- Holds an inductive switch that stops a lift just before its end buffers, one at the bottom and one at the top.
- Datum: the ball screw's axis, and the face of the bar at that end of the travel.
- Target: the flank of the nut's carrier, 30 mm from the axis. At the buffers its leading face is 95 mm from the bar; the switch must trip 6 mm earlier and be adjustable.
- Switch: M12 x 32 mm with two nuts, range 4 mm, face 31.5 mm from the axis, lying 14 mm towards the bay.
- The bar has M4 threads 67 mm out from the axis, 10 mm either side of the switch's line.
- A wing of the carrier and its buffer pass 21 mm from the switch's line, on the side away from the bay.
- Load: the switch's 25 g. Indoors; 200 a year.

An angle of 2 mm galvanised sheet is enough for a 25 g switch, and it needs no paint inside the cabinet. One bend joins a 28 mm foot to a leg 118 mm tall.

The leg stands 49 mm from the screw's axis, so the switch's thread has room for a nut on each side while its face reaches in to 31.5 mm. The foot points away from the screw, where a driver can reach its two 4.5 mm holes.

The switch sits 101 mm from the bar: 95 for the buffered position and 6 for the early trip. Its hole is a slot, 12.5 mm wide, that lets it move 3 mm up or down to set the trip point. The width is 36 mm, 18 either side of the switch, which leaves 3 mm to the passing wing. The shape is symmetrical about the switch's line, so the same bracket stands on the lower bar or hangs from the upper one.

CAD program (build123d, mm):

```python
"""Limit bracket."""

from functools import cache
from build123d import *

SHEET = 2
LIFT_BUFFER_SIZE = (20, 15)
STANDOFF_L = 80
LIMIT_LEAD = 6
LIMIT_SCREWS = [(18, -10), (18, 10)]
LIMIT_Z = STANDOFF_L + LIFT_BUFFER_SIZE[1] + LIMIT_LEAD  # from the foot bar or the head bar
CLEAR = {3: 3.4, 4: 4.5, 5: 5.5, 6: 6.6, 8: 9}
CUT = Mode.SUBTRACT
FACING = {"+z": Rot(0, 0, 0), "-z": Rot(180, 0, 0), "+x": Rot(0, 90, 0), "-x": Rot(0, -90, 0), "+y": Rot(-90, 0, 0), "-y": Rot(90, 0, 0)}


def spots(way, level, points=((0, 0),)):
    """Places on a face that looks that way, at that level; points are the other two coordinates."""
    k = "xyz".index(way[1])
    return [Pos(*p[:k], level, *p[k:]) * FACING[way] for p in points]


def pair(size):
    return -size / 2, size / 2


def outline(points):
    """A sketch through corners (u, v), or (u, v, radius) where they are rounded."""
    face = Face(Wire.make_polygon([p[:2] for p in points]))
    for u, v, radius in (p for p in points if len(p) == 3):
        face = face.fillet_2d(radius, [face.vertices().sort_by_distance((u, v, 0))[0]])
    return face


def bent(points, t, radius=None):
    """Section of a sheet that lies left of the line through the points, with its inside bend radius."""
    radius, line = radius or t, [Vector(p) for p in points]
    ways = [(b - a).normalized() for a, b in zip(line, line[1:])]
    near, far = [], []
    for k, p in enumerate(line):
        a, b = ways[max(k - 1, 0)], ways[min(k, len(ways) - 1)]
        q = p + Vector(-a.Y - b.Y, a.X + b.X) * (t / (1 + a.dot(b)))
        radii = ((), ()) if k in (0, len(ways)) else ((radius + t,), (radius,))[::1 if a.cross(b).Z > 0 else -1]
        near.append((p.X, p.Y, *radii[0]))
        far.append((q.X, q.Y, *radii[1]))
    return outline(near + far[::-1])


def prism(axis, sketch, a, b, mode=Mode.ADD):
    """Extrudes a sketch, drawn in the other two coordinates, from a to b along the axis."""
    way = Vector(*(float(axis == k) for k in "xyz"))
    plane = {"x": Plane.YZ, "y": Plane.XZ, "z": Plane.XY}[axis]
    extrude(Pos(way * min(a, b)) * (plane * sketch), abs(b - a), dir=way, mode=mode)


def holes(d, depth, places):
    with Locations(*places):
        Cylinder(d / 2, depth, align=(Align.CENTER, Align.CENTER, Align.MAX), mode=CUT)


@cache
def make_limit_bracket():
    """Stands on the foot bar, or hangs from the head bar. Its slot sets the switch.
    x runs away from the ball screw, from the leg's near face, 49 from the screw's axis; y = 0 is the switch's line, and z counts from the bar's face."""
    with BuildPart() as p:
        prism("y", bent([(0, LIMIT_Z + 17), (0, 0), (28, 0)], SHEET), *pair(36))
        holes(CLEAR[4], SHEET, spots("+z", SHEET, LIMIT_SCREWS))
        with BuildSketch(Plane.YZ):
            with Locations((0, LIMIT_Z)):
                SlotCenterToCenter(6, 12.5, rotation=90)
        extrude(amount=SHEET, mode=CUT)
    return p.part


result = make_limit_bracket()
```
